- Upper hull of a pool robot, in full sun; 40,000 a year.
- Datum, mm: x rearward, y right, z above the pool floor. Tracks start at |y| 173.
- Tub: screw towers (-13,±106) and (151,±92), top z 170, driven from above; screws from below at (-98,±155.5), seat z 134.5. Its rim is lowest, about z 122, at x -28, and climbs 9.5° forward and 15° rearward.
- Handle: screws from inside at x -111 and -127, y ±104.5, leaning 28° forward.
- Cable collar: neck 15.6, flange 26, at (-124,-48), pulling up.
- Handle or cable: 170 N.
- Lid: covers the deck behind x -44; hinge axis x 169.5, z 253.5, blocks 10x7 at y ±66; opens 100°. Its tongue, 123 wide, fills a notch in the hull's rear wall down to about z 228.
- Front cover: screws (-29,±110), hooks at x -136.5, y ±14.
- Basket rim, 134x224 at x 68, and pump ducts, 240 wide at x -89 to -45, pass upward.
- Side outlets: about 70x46, centred near x -58, z 200.
- Foam float in the nose, z 151 to 218: 9.4 holes at (-114,±86), pressed on from below.

The outside narrows from about 332 mm at its lower edge to about 275 mm at the deck, so it leaves the mould freely and stays inside the tracks. ASA keeps its strength in sun. The wall is 2.5 mm; two side slides form the outlet windows.

The deck rises 4° to the rear. One large opening lets basket and ducts through, which leaves the deck as a frame, so the loads are taken near their source. The handle's screws sit in seats of their own under the deck. Bosses on the side walls take the two screws from the tub's rim, close behind the handle.

The cable's collar slides into a keyhole in a corner shelf. Ribs under the shelf run out to the shell's wall and carry the 170 N.

The four tower screws lie at the bottom of open tubes. Their mouths are under the lid, which hides these screws. Ribbed pads beside the hinge stop the lid.

The part in CadQuery (millimetres):

```python
"""Shell."""

import math
import cadquery as cq

SIDES = (-1, 1)
wall = 2.5
draft = 1.0
fine_draft = 0.6
pilot, clearance, boss_d = 3.4, 4.6, 8.4  # for 4.2 thread-forming screws
towers, tower_z = [(x, s * y) for x, y in ((-13, 106), (151, 92)) for s in SIDES], 170.0
rim_x = -98.0
rim_y = 155.5
rim_seat_z = 134.5
shell_rows = [(92, -206, 222, 169.5, 5.4), (120, -197, 216, 166, 5.4), (185, -175, 201, 154, 5.2), (250, -152, 180.5, 136.5, 5.0), (296, -136, 164, 122, 4.8)]
deck_z, deck_tilt = 246.0, 4.0
hem_x, hem_z, hem_front, hem_rear = -28.0, 115.5, 9.5, 15.0  # the lower edge's lowest point, and its slopes
apron_w, apron_z = 82.0, 100.0
tongue_w = 62.0
tongue_x = 160.0
tongue_reach = (32.2, 27.4)  # from the hinge to the shell's edge under the tongue, in the middle and at its sides
hinge_x = 169.5
hinge_z = 253.5
block_l = 10.0
block_w = 7.0
stop_t = 3.5
cover_screws = [(-29, s * 110) for s in SIDES]
deck_front = -136.5
anchor_at = (-124.0, -48.0)
anchor_neck = 16.0
anchor_flange = 26.0
shelf_end = -108.0
shelf_rib_z = 219.0
float_pegs = [(-114, s * 86) for s in SIDES]
float_peg_d = 10.0
float_peg_z = 195.0
vent_y, vent_z, vent_lean = 150.0, 200.0, 15.0
vent_mouth = [(-88, -24, 6), (-23, -2, 6), (-25, 22, 5), (-93, 16, 5)]
handle_x, handle_lean = -121.0, 28.0
handle_screws = [(x, s * 104.5) for x in (-7, 7) for s in SIDES]
pin_d = 4.0


def tan(degrees):
    return math.tan(math.radians(degrees))


def lean(height):
    return height * tan(fine_draft)


def level(z):
    """A level plane that looks up."""
    return cq.Plane((0, 0, z), (1, 0, 0), (0, 0, 1))


def both(*shapes):
    """Features of the left side, with their twins on the right."""
    return [twin for shape in shapes for twin in (shape, shape.mirror("XZ"))]


def group(*features):
    """Features on one stack, to be added or cut together."""
    return cq.Workplane("XY").newObject([solid for feature in features for solid in feature.solids().vals()])


def rect(x0, x1, y0, y1, r=0):
    return [(x0, y0, r), (x1, y0, r), (x1, y1, r), (x0, y1, r)]


def centred(x, y, length, width, r=0):
    return rect(x - length / 2, x + length / 2, y - width / 2, y + width / 2, r)


def outline(plane, corners, inset=0.0):
    """A closed outline on the plane through corners (x, y, radius), counter-clockwise, set in by inset."""
    points, bends = [cq.Vector(c[0], c[1], 0) for c in corners], []
    for k, p in enumerate(points):
        a, b = (p - points[k - 1]).normalized(), (points[(k + 1) % len(points)] - p).normalized()
        turn = math.atan2(a.cross(b).z, a.dot(b))
        middle = cq.Vector(-a.y - b.y, a.x + b.x, 0).normalized()
        p, r = p + middle * (inset / math.cos(turn / 2)), corners[k][2] if len(corners[k]) > 2 else 0
        if r:
            r = max(r - math.copysign(1, turn) * inset, 0.3)
        reach = r * abs(math.tan(turn / 2))
        crown = p + middle * math.copysign(r / math.cos(turn / 2) - r, turn) if r else None
        bends.append((p - a * reach, crown, p + b * reach))
    edges = []
    for (start, crown, end), following in zip(bends, bends[1:] + bends[:1]):
        if crown is not None:
            edges.append(cq.Edge.makeThreePointArc(start, crown, end))
        edges.append(cq.Edge.makeLine(end, following[0]))
    return cq.Wire.assembleEdges(edges).moved(cq.Location(plane))


def stack(*wires):
    """A ruled loft through outlines."""
    return cq.Workplane(obj=cq.Solid.makeLoft(list(wires), True))


def slab(plane, corners, height, angle=draft):
    """An extrusion from the plane that narrows by its draft angle (or widens, if that is negative)."""
    base, rise = outline(plane, corners), plane.zDir * height
    if not angle:
        return cq.Workplane(obj=cq.Solid.extrudeLinear(base, [], rise))
    return stack(base, outline(plane, corners, abs(height) * tan(angle)).moved(cq.Location(rise)))


def peg(z, at, d, height, angle=fine_draft):
    """A round boss or hole of diameter d from the level z, narrowing by its draft angle."""
    base, way = cq.Vector(at[0], at[1], z), cq.Vector(0, 0, math.copysign(1, height))
    if not angle:
        return cq.Workplane(obj=cq.Solid.makeCylinder(d / 2, abs(height), base, way))
    return cq.Workplane(obj=cq.Solid.makeCone(d / 2, d / 2 - abs(height) * tan(angle), abs(height), base, way))


def turned(profile, z, at):
    """A revolve of (radius, height) points about an upright axis, from the level z."""
    return cq.Workplane("XZ", origin=(at[0], at[1], z)).polyline(profile).close().revolve(360, (0, 0, 0), (0, 1, 0))


def pilot_hole(z, at, depth):
    """A cored pilot for a thread-forming screw, with its lead-in."""
    way, r = math.copysign(1, depth), pilot / 2
    return turned([(0, -0.1 * way), (r + 0.5, -0.1 * way), (r + 0.05, 0.6 * way), (r + 0.05 - lean(abs(depth)), depth), (0, depth)], z, at)


def oval(x0, x1, half_width, fullness):
    """A full oval in plan, from x0 to x1."""
    halves, steps = [], 24
    for side in (1, -1):
        points = []
        for k in range(steps + 1):
            u, v = side * math.cos(math.pi * k / steps), side * math.sin(math.pi * k / steps)
            size = (abs(u) ** fullness + abs(v) ** fullness) ** (1 / fullness)
            points.append(cq.Vector((x0 + x1) / 2 + (x1 - x0) / 2 * u / size, half_width * v / size, 0))
        ends = [cq.Vector(0, way * side * half_width * math.pi / steps, 0) for way in (1, -1)]
        halves.append(cq.Edge.makeSpline(points, tangents=ends, parameters=list(range(steps + 1)), scale=False))
    return cq.Wire.assembleEdges(halves)


deck = cq.Plane((0, 0, deck_z), (1, 0, tan(deck_tilt)), (-tan(deck_tilt), 0, 1))
vent_plane = cq.Plane((0, -vent_y, vent_z), (1, 0, 0), (0, -1, tan(vent_lean)))


def below_deck(depth):
    """The deck's plane, so far down."""
    return cq.Plane(deck.origin - deck.zDir * depth, deck.xDir, deck.zDir)


def deck_at(x):
    return deck_z + x * tan(deck_tilt)


def hem_at(x):
    return hem_z + abs(x - hem_x) * tan(hem_rear if x > hem_x else hem_front)


def beyond(plane, way=1):
    """All that lies on one side of a plane."""
    return cq.Workplane(plane).rect(900, 900).extrude(400 * way)


def shell_body(inset=0.0):
    """The shell's outer body, or the body so far inside it."""
    d = inset * 1.04
    rows = [oval(x0 + d, x1 - d, w - d, n).moved(cq.Location((0, 0, z))) for z, x0, x1, w, n in shell_rows]
    return cq.Workplane(obj=cq.Solid.makeLoft(rows))


def vent_wire(corners, depth, inset=0.0):
    """An outline of the left outlet, moved straight inward by depth."""
    return outline(vent_plane, corners, inset).moved(cq.Location((0, depth, 0)))


handle_place = cq.Location((handle_x, 0, deck_at(handle_x)), (0, 1, 0), -handle_lean)
handle_heads = [cq.Plane(handle_place * cq.Location((x, y, -x * tan(handle_lean - deck_tilt) - 4.4))) for x, y in handle_screws]
block_z, block_y = hinge_z - 5, tongue_w + block_w / 2


def hem():
    """All that lies below the shell's lower edge, which is lowest near the middle and drops to an apron in front."""
    side_view = [(-260, 40), (260, 40), (260, hem_at(260)), (hem_x, hem_z, 60), (-260, hem_at(-260))]
    front_view = [(-apron_w, apron_z, 20), (apron_w, apron_z, 20), (apron_w + 50, apron_z + 70), (-apron_w - 50, apron_z + 70)]
    apron = slab(cq.Plane((-270, 0, 0), (0, 1, 0), (1, 0, 0)), front_view, 120, 0)
    return slab(cq.Plane((0, -230, 0), (1, 0, 0), (0, -1, 0)), side_view, -460, 0).cut(apron)


def deck_opening():
    half = [(deck_front, -80, 8), (-96, -80, 6), (-96, -124, 8), (-38, -124, 5), (-38, -96, 5), (-4.2, -96, 4), (-4.2, -117, 4), (140, -117, 12), (140, -52, 6), (tongue_x + 2, -52)]
    return slab(level(225), half + [(x, -y, *r) for x, y, *r in half[::-1]], 40, -draft)


def tongue_sweep():
    """What the tongue's edge sweeps about the hinge; the shell's edge is bevelled to it, and so lies close."""
    middle, side = tongue_reach
    w = tongue_w + 1
    return (
        cq.Workplane(cq.Plane((hinge_x, 0, hinge_z), (0, 0, 1), (-1, 0, 0)))
        .moveTo(0, -w)
        .lineTo(side, -w)
        .threePointArc((middle, 0), (side, w))
        .lineTo(0, w)
        .close()
        .revolve(360, (0, 0, 0), (0, 1, 0))
    )


def tongue_notch():
    return slab(level(220), rect(tongue_x - 2, 260, -tongue_w + 0.3, tongue_w - 0.3), 50, -fine_draft).intersect(tongue_sweep())


def anchor_shelf():
    """A ribbed corner of the deck that takes the cable's pull; the anchor snaps into its keyhole from the middle."""
    x, y = anchor_at
    clear, mouth, throat = anchor_flange / 2 + 1, y + 11, anchor_neck / 2 - 0.5
    plate = (
        slab(level(225), [(deck_front - 2, -82), (shelf_end, -82), (shelf_end, mouth, 4), (deck_front - 2, mouth)], 20, 0)
        .intersect(beyond(below_deck(wall)))
        .cut(beyond(deck))
    )
    along = [rect(-170, shelf_end - 0.5, y - clear - 2, y - clear), rect(-170, x - clear, y - 1, y + 1), rect(-170, deck_front - 1, y + 24, y + 26)]
    ribs = [
        slab(level(shelf_rib_z), plan, 22, -fine_draft).intersect(under_deck).intersect(inner_body)
        for plan in (*along, rect(x + clear, shelf_end - 0.4, -92, mouth - 4))
    ]
    keyhole = peg(230, anchor_at, anchor_neck, 12, 0).union(
        slab(level(230), [(x - throat, y), (x + throat, y), (x + throat, y + 5), (x + throat + 3, mouth + 1), (x - throat - 3, mouth + 1), (x - throat, y + 5)], 12, 0)
    )
    return [plate, *ribs], keyhole


def block_pockets():
    return both(slab(level(block_z), rect(hinge_x - block_l / 2 - 0.1, hinge_x + block_l / 2 + 0.1, -tongue_w - block_w - 0.2, -tongue_w + 2), 14, -fine_draft))


def vent_windows():
    return both(stack(vent_wire(vent_mouth, -10, -2.6), vent_wire(vent_mouth, 8, -2.4)))


under_deck = beyond(below_deck(1), -1)
inner_body = shell_body(1)
stop_rib = [(143, -tongue_w - 2.8), (hinge_x - 2, -tongue_w - 2.8), (hinge_x - 2, 1 - tongue_w), (tongue_x - 1, 1 - tongue_w), (tongue_x - 1, -tongue_w - 0.4), (143, -tongue_w - 0.4)]

shell = shell_body().cut(beyond(deck)).faces(">Z").edges().fillet(2)
shell = shell.cut(group(shell_body(wall).cut(beyond(below_deck(wall))), hem()))

# Screw towers, bosses for the front cover, seats for the handle's screws and the hinge blocks, ribbed pads that stop the lid, pegs for the float
shell = shell.union(group(
    *[peg(tower_z - 3, at, 14, 100, -fine_draft).intersect(under_deck) for at in towers],
    *[peg(deck_at(at[0]) - 1, at, boss_d, -15) for at in cover_screws],
    *[peg(h.origin.z - 5, (h.origin.x, h.origin.y), 10, 15, -draft).intersect(under_deck).intersect(beyond(h)) for h in handle_heads],
    *both(
        slab(level(block_z - wall), rect(hinge_x - block_l / 2 - 2.2, hinge_x + 9, -tongue_w - block_w - 2.2, -tongue_w + 1), 14, -draft)
        .intersect(under_deck)
        .intersect(inner_body)
    ),
    *[peg(block_z - 1, (hinge_x, s * (block_y + 0.5)), 7.6, -7) for s in SIDES],
    *[turned([(3.2, 0), (float_peg_d / 2, 0), (float_peg_d / 2 + lean(50), 50), (3.2 - lean(50), 50)], float_peg_z, at).intersect(under_deck) for at in float_pegs],
    *both(
        slab(below_deck(1), rect(143, tongue_x + 3, -tongue_w - 1, -50), 1 - stop_t, 5),
        slab(level(block_z - wall), stop_rib, 14, -draft).intersect(under_deck),
    ),
))
shell = shell.cut(group(deck_opening(), tongue_notch(), *block_pockets(), *vent_windows()))
shelf, keyhole = anchor_shelf()
shell = shell.union(group(*shelf))

# Bosses on the side walls take the two screws from the tub's rim
shell = shell.union(group(*both(
    slab(level(rim_seat_z), rect(rim_x - boss_d / 2, rim_x + boss_d / 2, -rim_y - 14, boss_d / 2 - rim_y, 4), 52, -fine_draft).intersect(inner_body)
)))
shell = shell.cut(group(
    keyhole,
    *both(pilot_hole(rim_seat_z, (rim_x, -rim_y), 26).intersect(shell_body(wall + 0.3))),
    *[turned([(0, -4), (4.7, -4), (4.35, 0), (clearance / 2, 0), (clearance / 2, wall), (4.8, wall), (4.8 + lean(100), 102), (0, 102)], tower_z, at) for at in towers],
    *[pilot_hole(deck_at(at[0]) + 0.3, at, -17) for at in cover_screws],
    *[slab(level(h.origin.z - 3), centred(h.origin.x - 1, h.origin.y, 7, clearance, 2.2), 12, -draft) for h in handle_heads],
    *[peg(block_z + 1, (hinge_x, s * (block_y + 0.5)), pin_d, -10, 0) for s in SIDES],
))

result = shell
```
